The release pedal of a server lift's floor brake needs a fixed pivot on the frame's rear cross tube. From the pivot's axis, the tube's front face lies 19.2 mm behind and is flat from 18 mm below to 48 mm above. The pedal swings beside this part on a 10 mm pin that is fixed in the pedal, with 10 mm of plain length between the pedal's side and the pin's head. With the brake set, the pedal acts as a strut and pushes on the pivot with up to 1 kN, backward and upward at 57 degrees to the horizontal. It turns less than 20 degrees, a few times a day, indoors. 400 are needed a year.

This is a short bracket between a tube face and a pin. I use 9.53 mm mild steel plate, laser cut, drilled and welded edge-on to the tube, then powder coated with the frame.

The gauge follows from the pin: it fills the 10 mm plain length and leaves about 0.5 mm of side play, so the pedal swings freely but does not wobble. The hole is 10.2 mm.

The lug is 30 mm high, which leaves 10 mm of metal above and below the hole, and its free end is rounded to 10 mm. At the weld, the upward share of the load, 0.84 kN × 19.2 mm, over 9.53 × 30² / 6 mm³ gives about 11 MPa. The load comes in about 10 mm to one side of the lug's middle, so its backward share adds about as much again. Mild steel is ample.

The part in CadQuery (millimetres):

```python
"""Latch lug, drawn on its side: x points forward, y up, and the pivot's axis lies on z."""

import cadquery as cq

T10 = 9.53

TUBE = dict(w=50.8, h=76.2, wall=3.2, r=5)
PIVOT_BORE = 10.2
LATCH_AT = (70, 205)

root = TUBE["w"] - LATCH_AT[0]

result = (
    cq.Workplane("XY", origin=(root, 0, 0))
    .box(15 - root, 30, T10, centered=(False, True, True))
    .edges("|Z and >X")
    .fillet(10)
    .faces(">Z")
    .workplane(origin=(0, 0, 0))
    .hole(PIVOT_BORE)
)
```
